A robot's hand tilts on a single crossed roller bearing, 60 x 90 x 13. Hand hub, gears and bearing are built up on the bench and then lowered into a cast beam. Your part is what holds the bearing in the beam, and it closes the oil space.

Zero is the beam's top face; up is plus. The face is a ring from a 108 mm bore to 126 mm outside, and can be tapped. The bearing spans -9 to +4, with a shim of 0.3 to 0.7 on top. A steel ring, 107 outside and 83 inside, will be screwed to your part from below to trap the bearing. The hub turns inside: 70 mm across up to +13, then a 107 mm flange. A 70 x 85 x 7 shaft seal runs on it. Outside that flange the hand sweeps past at +7.

Tilting moment 110 N m at peak. 200 a year.

Since the bearing has to travel with the hub, this cap is its housing as well as the lid. I turn it from 6061-T6.

The spigot, 107.9 mm across and 9 mm deep, carries an O-ring. Inside it the bearing slides into a 90.02 mm bore with its shim, 13.5 mm deep. Above that an 85 mm bore holds the seal. Twelve M3 threads in the lower face take the steel ring. They sit on a 97.5 mm circle, which leaves just over 2 mm of metal both to the bearing and to the O-ring's groove.

The flange is 6 mm thick, so the hand passes 1 mm above it. Only countersunk screws fit there: eight M4 on a 116.5 mm circle, close to the middle of the beam's narrow ring. Each sees at most 4 × 110 / (8 × 0.1165) = 470 N. The 96 mm collar round the seal ends 1 mm under the hub's flange.

The model, in OpenSCAD:

```openscad
/* J5 cap: bearing housing and lid of the joint on which the hand tilts. Up is +z; the beam's top face, the brief's zero, lies at z = -66. */

$fn = 96;

PITCH = 0.5;  // M3
CLEAR = 4.5;  // M4
COUNTERSINK = 2.24;  // ISO 10642, in diameters
DRILL_POINT = 0.3;  // in diameters
CAP_GROOVE = [3.2, 2.65];  // deep (in diameter), wide
WIDE_SLIP = 0.1;
EASY = 0.02;
SHIM = 0.5;
EDGE = 0.5;  // chamfer
DECK_Z = -66;
BEAM_NOSE_D = 126;
FLANGE_TOP = -60;
BOSS_D = 96;
BORE_D = 85;
TOP = -54;
J5_BEARING = [60, 90, 13];
J5_BEARING_Z = -75;
J5_BEARING_TOP = J5_BEARING_Z + J5_BEARING[2];
SUMP_D = 108;
J5_CAP_RING = DECK_Z - 4;
eps = 0.01;


// Children in a ring on the diameter d.
module ring(d, count, first = 0) {
    for (k = [0 : count - 1])
        rotate([0, 0, first + 360 * k / count])
            translate([d / 2, 0, 0])
                children();
}


// The section (radius, z), with its edges chamfered.
module section() {
    c = EDGE;
    spigot = (SUMP_D - WIDE_SLIP) / 2;
    groove = (SUMP_D - CAP_GROOVE[0]) / 2;
    groove_low = J5_CAP_RING - CAP_GROOVE[1] / 2;
    groove_high = J5_CAP_RING + CAP_GROOVE[1] / 2;
    flange = BEAM_NOSE_D / 2;
    boss = BOSS_D / 2;
    seat = (J5_BEARING[1] + EASY) / 2;
    seat_top = J5_BEARING_TOP + SHIM;
    bore = BORE_D / 2;

    polygon([
        // spigot, with an O-ring's groove
        [spigot - c, J5_BEARING_Z], [spigot, J5_BEARING_Z + c],
        [spigot, groove_low - c], [spigot - c, groove_low],
        [groove, groove_low], [groove, groove_high],
        [spigot - c, groove_high], [spigot, groove_high + c],
        [spigot, DECK_Z],
        // flange
        [flange - c, DECK_Z], [flange, DECK_Z + c],
        [flange, FLANGE_TOP - c], [flange - c, FLANGE_TOP],
        // boss
        [boss, FLANGE_TOP], [boss, TOP - c], [boss - c, TOP],
        // bore
        [bore + c, TOP], [bore, TOP - c],
        [bore, seat_top + c], [bore + c, seat_top],
        // bearing seat
        [seat, seat_top], [seat, J5_BEARING_Z + c], [seat + c, J5_BEARING_Z]
    ]);
}


// A countersunk through hole, from its mouth down.
module countersunk(size, depth) {
    r = CLEAR / 2;
    head = COUNTERSINK * size / 2;
    rotate_extrude()
        polygon([
            [0, eps], [head + eps, eps], [r, r - head],
            [r, -depth - eps], [0, -depth - eps]
        ]);
}


// A blind tapped hole, from its mouth up.
module tap(size, depth) {
    core = size - PITCH;
    deep = depth + 2 * PITCH;
    rotate_extrude()
        polygon([
            [0, -eps], [size / 2, -eps], [size / 2, depth],
            [core / 2, depth], [core / 2, deep],
            [0, deep + DRILL_POINT * core]
        ]);
}


difference() {
    rotate_extrude($fn = 360)
        section();

    // screws into the beam
    translate([0, 0, FLANGE_TOP])
        ring(116.5, 8, 22.5)
            countersunk(4, FLANGE_TOP - DECK_Z);

    // screws of the bearing's retainer
    translate([0, 0, J5_BEARING_Z])
        ring(97.5, 12, 15)
            tap(3, 9);
}
```
